A 10 t transfer cart carries its battery under the middle of a 10 mm steel deck. This plate closes the opening above it and is part of the loading surface.

- The opening is 884 mm wide and 1,000 mm long. Take its middle as datum.
- Two cross beams support the plate from 475 mm outward at front and rear, and ledges from 426.5 mm outward at the sides. All lie 10 mm below the deck's top, and the plate must end flush.
- Five lengthwise stiffening ribs, 20 mm thick, sit under it at 0, ±165 and ±330 mm across.
- Worst load: 147 kN spread over the plate.
- With its ribs it weighs about 130 kg and comes off by crane. Nothing may stand above the deck in use.
- Hands and battery leads touch its edges.
- 60 a year.

The supports lie 10 mm down, so a flush plate is 10 mm thick. I check that this is enough. The load makes 0.17 MPa, and between ribs the plate spans 145 mm. Held at both sides it sees 0.17 × 145²/12 = 300 N mm per mm of width, or 18 MPa. Plain S235 will do, cut by laser.

At 880 x 996 mm it has 2 mm of gap all round. It still bears 23 mm on each cross beam and 13.5 mm on each ledge.

For lifting there are four M12 threads at ±250 and ±350 mm. They take eye bolts and are plugged flush afterwards. At ±250 they fall between the ribs, so a bolt's end meets nothing. The corners have a 5 mm radius, and the cut edges are broken by 0.5 mm for the sake of hands and leads.

The part in build123d (millimetres):

```python
"""Hatch."""

from build123d import *

PLATE = 10
EDGE_BREAK = 0.5  # ground off the frame's cut edges where a hand or a lead meets them
HATCH_W, HATCH_L, HATCH_GAP = 880, 1000, 2
HATCH_EYES = [(x, y) for x in (-250, 250) for y in (-350, 350)]  # M12 for eye bolts, plugged flush


def free_edges(plate, covered=lambda point: False):
    """The cut edges round a plate's two faces, but for those of round holes and those whose middle a weld or another plate covers."""
    levels = plate.edges().group_by(Axis.Z)
    return [edge for edge in levels[0] + levels[-1] if not edge.is_closed and not covered(edge @ 0.5)]


with BuildPart() as hatch:
    with BuildSketch():
        RectangleRounded(HATCH_W, HATCH_L - 2 * HATCH_GAP, 5)
        with Locations(*HATCH_EYES):
            Circle(6, mode=Mode.SUBTRACT)
    extrude(amount=PLATE)
    chamfer(free_edges(hatch), EDGE_BREAK)

result = hatch.part
```
